Job: close the fan end of a finned, air-cooled motor and carry the rotor's rear bearing. Take the rear end of the motor shell as zero, plus into the motor.

- Shell: bore 109.9 mm, fins outside a radius of 58.5 mm. Four M5 screws pass through to the front, on a 60 mm radius at 10, 100, 190 and 280 degrees.
- Bearing: 17 x 40 x 12, fixed on the shaft, from -4 to +8. A wave washer behind it needs 1.5 mm and pushes with 130 N.
- The rotor is located by another bearing 99 mm further in. The motor warms by 70 K.
- The 17 mm shaft goes on to a fan whose disc begins at -18.
- A cowl, 65.4 mm in inside radius, is held by four radial M4 screws at -5, at 55, 145, 235 and 325 degrees. Air flows under it to the fins.
- A sensor board stands at +16.

Make 2,000 a year.

Aluminium outgrows the steel shaft by 99 x 11e-6 x 70 = 0.08 mm, so this bearing must slide. Its seat is a plain 40 mm bore, 13.5 mm deep: 12 for the ring and 1.5 for the washer, which bears on a floor 4.5 mm thick. A hole of about 28 mm lets the shaft out.

I die-cast the shield in A380 and turn the seat and the 109.87 mm spigot that centres it in the shell. The web is 3.5 mm, and the boss stops at +8, half way to the sensor board.

The air sets the outline. The body keeps to the shell's 58.5 mm radius, which leaves a 7 mm ring under the cowl. Only four ears for the long screws and four narrow lugs, 7.6 mm wide, cross it. The lugs reach 65.1 mm to meet the cowl and take its M4 threads.

The part in CadQuery (millimetres):

```python
"""Rear shield. z points into the motor; the shell's rear end, the brief's zero, lies at z = -162."""

import cadquery as cq

DRAFT = 1.5
CORE_DRAFT = 2
CAST_STOCK = 0.6
BEARINGS = {"6004": (20, 42, 12), "6005": (25, 47, 12), "6006": (30, 55, 13), "6201": (12, 32, 10), "6202": (15, 35, 11), "6203": (17, 40, 12), "6206": (30, 62, 16)}
LEAD_IN = 0.8  # chamfer at the mouth of the bearing's seat
SHELL_FROM = -162
SHELL_R = 58.5
STATOR_D = 110
SHELL_BORE = STATOR_D - 0.09  # the shell is shrunk onto the motor's 110 mm stator
TIE_ANGLE = 10
TIE_R = 60
REAR_SEAT = -166
REAR_Z = -172
WAVE_GAP = 1.5
COWL_SCREW_Z = -167
COWL_SCREWS, COWL_LUG_R = [TIE_ANGLE + 45 + 90 * k for k in range(4)], 65


def turned(profile):
    """Half a section (r, z), revolved about z."""
    return cq.Workplane("XZ").polyline(profile).close().revolve(360, (0, 0), (0, 1))


def about_z(piece, angle):
    return piece.rotate((0, 0, 0), (0, 0, 1), angle)


REAR_STOP = REAR_SEAT + BEARINGS["6203"][2]
REAR_FLOOR = REAR_SEAT - WAVE_GAP
PILOT_R = SHELL_BORE / 2 - 0.02
REAR_PILOT = [(50, SHELL_FROM + 3), (PILOT_R - 0.5, SHELL_FROM + 3), (PILOT_R, SHELL_FROM + 2.5), (PILOT_R, SHELL_FROM), (67, SHELL_FROM)]


def rear_casting():
    top = SHELL_FROM + CAST_STOCK
    shield = (
        turned([(0, REAR_Z), (SHELL_R - 0.4, REAR_Z), (SHELL_R, top), (55.8, top), (55.6, top + 3), (0, top + 3)])
        .faces("<Z").edges().fillet(1.5)
    )

    # round-ended tongues from the tie screws toward the middle
    tie_lugs = (
        cq.Workplane("XY", origin=(0, 0, top))
        .polarArray(TIE_R - 5 / 2, TIE_ANGLE, 360, 4)
        .slot2D(5 + 2 * 5.2, 2 * 5.2)
        .extrude(REAR_Z - top, taper=CORE_DRAFT)
    )
    shield = shield.union(tie_lugs)

    end = COWL_LUG_R + 0.1
    cowl_lug = (
        cq.Workplane("XY", origin=(0, 0, top))
        .moveTo(50, -3.8)
        .lineTo(end - 1.5, -3.8)
        .tangentArcPoint((end, -2.3), relative=False)
        .lineTo(end, 2.3)
        .tangentArcPoint((end - 1.5, 3.8), relative=False)
        .lineTo(50, 3.8)
        .close()
        .extrude(REAR_Z - top, taper=DRAFT)
    )
    for a in COWL_SCREWS:
        shield = shield.union(about_z(cowl_lug, a))

    cavity = (
        turned([(0, top + 4), (52.2, top + 4), (51.7, REAR_Z + 3.5), (0, REAR_Z + 3.5)])
        .faces("<Z").edges().fillet(2)
    )
    boss = cq.Workplane("XY", origin=(0, 0, REAR_Z + 3)).circle(24.5).extrude(REAR_STOP - REAR_Z - 3, taper=3)
    # the tapered hole that a pin of the die leaves
    core = (
        cq.Workplane("XY", origin=(0, 0, REAR_FLOOR + 1))
        .circle(29 / 2 - 0.4)
        .extrude(REAR_Z - REAR_FLOOR - 1, taper=CORE_DRAFT)
    )
    return shield.cut(cavity).union(boss).cut(core)


shield = rear_casting().cut(turned([*REAR_PILOT, (67, -140), (50, -140)]))

# the bearing's seat, with its lead-in
seat_r = BEARINGS["6203"][1] / 2
shield = shield.cut(
    turned([
        (0, REAR_STOP + 0.5),
        (seat_r + LEAD_IN + 0.5, REAR_STOP + 0.5),
        (seat_r, REAR_STOP - LEAD_IN),
        (seat_r, REAR_FLOOR),
        (0, REAR_FLOOR),
    ])
)

tie_bores = (
    cq.Workplane("XY", origin=(0, 0, REAR_Z))
    .polarArray(TIE_R, TIE_ANGLE, 360, 4)
    .circle(5.5 / 2)
    .extrude(SHELL_FROM - REAR_Z)
)
shield = shield.cut(tie_bores)

cowl_bore = cq.Workplane("YZ", origin=(COWL_LUG_R - 7 - 16 / 2, 0, COWL_SCREW_Z)).circle(2).extrude(16)
for a in COWL_SCREWS:
    shield = shield.cut(about_z(cowl_bore, a))

result = shield
```
